- Job: the push rod of an electric cylinder, between its piston and the joint at its tip. Datum: the piston's end face.
- Piston: M22 × 1 internal thread, 18 mm deep.
- Tip: the joint's spindle screws into the rod with an M18 × 1 thread, 14 mm long. It seats on the rod's end, 347 mm from the datum.
- Inside: the ball screw's tip runs in the rod on a 16.7 mm bush, over the whole stroke.
- Outside: a 25 mm sintered bronze bush guides it, under a lip seal and a wiper. With the cylinder pressed fully in, the last 57 mm stay outside the wiper.
- Both threads are tightened hard, and none of that torque may reach the piston's small guide key.
- Load: 5.1 kN push or pull at peak.
- Dusty indoor air; 300 a year.

A bush has to run inside, so the rod is a tube: C45 precision tube with a 17 mm bore, turned at both ends, ground and hard chromed. The chrome gives seal and bronze bush a hard, smooth, rust-free surface. The ground size is 24.94 mm, and the chrome takes up half of the play.

The weakest section is the run-out groove behind the M22 thread, 20.5 mm outside and 17 mm inside. There 5.1 kN gives 5,100 / 103 mm² = 49 MPa.

A spanner must hold the rod itself while either thread is tightened. Two flats, 22 mm across, lie 20 to 34 mm below the tip, past the end of the inner thread, and leave a 2.5 mm wall. They sit on a neck 24.5 mm thick and 40 mm long. Seal and wiper slide over the neck at assembly, and never reach it in use, since 57 mm always stay outside.

CAD program (CadQuery, mm):

```python
"""Rod. A spanner holds it by its flats while the piston or the spindle is done up or undone, so none of that torque reaches the guide key."""

import math
import cadquery as cq

LEAD_IN = 0.5  # chamfer of bores, spigots and shaft ends
YOKE_H = 66
FOOT_FLANGE_T = 22
CASE_H = 56
MOTOR_PLATE_T = 12
BARREL_L = 430
SPIGOT_L = 6
HOUSING_H = 36
BUFFER_H = 20
ROD_D, ROD_PLAY, ROD_BORE = 25, 0.06, 17  # the chrome takes up half of the play
ROD_THREAD, ROD_THREAD_L, ROD_END_THREAD, ROD_END_THREAD_L = (22, 1), 16, (18, 1), 14
ROD_NECK, ROD_AF, ROD_FLATS_AT = (24.5, 40), 22, (34, 20)  # the flats lie on a neck, below the thread; seal and wiper slide over them untouched, and never reach them in use
LEG_LONG = 1000
BUFFER_BEYOND = 5
CASE_Z = YOKE_H + FOOT_FLANGE_T
MOTOR_PLATE_Z = CASE_Z + CASE_H
HOUSING_Z = MOTOR_PLATE_Z + MOTOR_PLATE_T
BARREL_Z = HOUSING_Z + HOUSING_H
FRONT_CAP_Z = BARREL_Z + BARREL_L
TIP_L = 62  # rod's end to the upper cross
ROD_L = LEG_LONG + BUFFER_BEYOND - TIP_L - (FRONT_CAP_Z - SPIGOT_L - BUFFER_H)


def broken(section):
    """A closed outline of (diameter, z); a third number breaks that corner at 45 degrees."""
    points = []
    for before, here, after in zip(section[-1:] + section, section, section[1:] + section[:1]):
        for other in (before, after) if len(here) > 2 else (here,):
            across, along = other[0] - here[0], other[1] - here[1]
            share = here[2] / math.hypot(across / 2, along) if other is not here else 0
            points.append((here[0] + across * share, here[1] + along * share))
    return points


def turned(section):
    """A turned piece: the section revolved about z."""
    points = [(d / 2, z) for d, z in broken(section)]
    return cq.Workplane("XZ").polyline(points).close().revolve(360, (0, 0, 0), (0, 1, 0))


def groove(root, z, width, outside):
    """The ring that cuts a groove from z up."""
    return turned([(root, z), (outside, z), (outside, z + width), (root, z + width)])


def flats(across, z0, z1):
    """The two blocks that cut spanner flats."""
    return (
        cq.Workplane("XY", origin=(0, 0, z0))
        .pushPoints([(0, hand * across) for hand in (1, -1)])
        .box(2 * across, across, z1 - z0, centered=(True, True, False))
    )


RELIEF_W = 2
ROD_NECK_Z, ROD_FLATS = ROD_L - ROD_NECK[1], (ROD_AF, *[ROD_L - z for z in ROD_FLATS_AT])
ROD_SECTION = [(ROD_BORE, -ROD_THREAD_L, LEAD_IN), (ROD_THREAD[0], -ROD_THREAD_L, 0.7), (ROD_THREAD[0], 0), (ROD_D - ROD_PLAY, 0),
               (ROD_D - ROD_PLAY, ROD_NECK_Z - 1), (ROD_NECK[0], ROD_NECK_Z), (ROD_NECK[0], ROD_L, 0.7),
               (ROD_END_THREAD[0], ROD_L, LEAD_IN), (ROD_END_THREAD[0], ROD_L - ROD_END_THREAD_L - 2), (ROD_BORE, ROD_L - ROD_END_THREAD_L - 2)]


def relief(thread, z):
    """The groove in which an outside thread runs out: root, z, width."""
    return thread[0] - 1.5 * thread[1], z, RELIEF_W


rod = (
    turned(ROD_SECTION)
    .cut(groove(*relief(ROD_THREAD, -RELIEF_W), ROD_D))
    .cut(flats(*ROD_FLATS))
)

result = rod
```
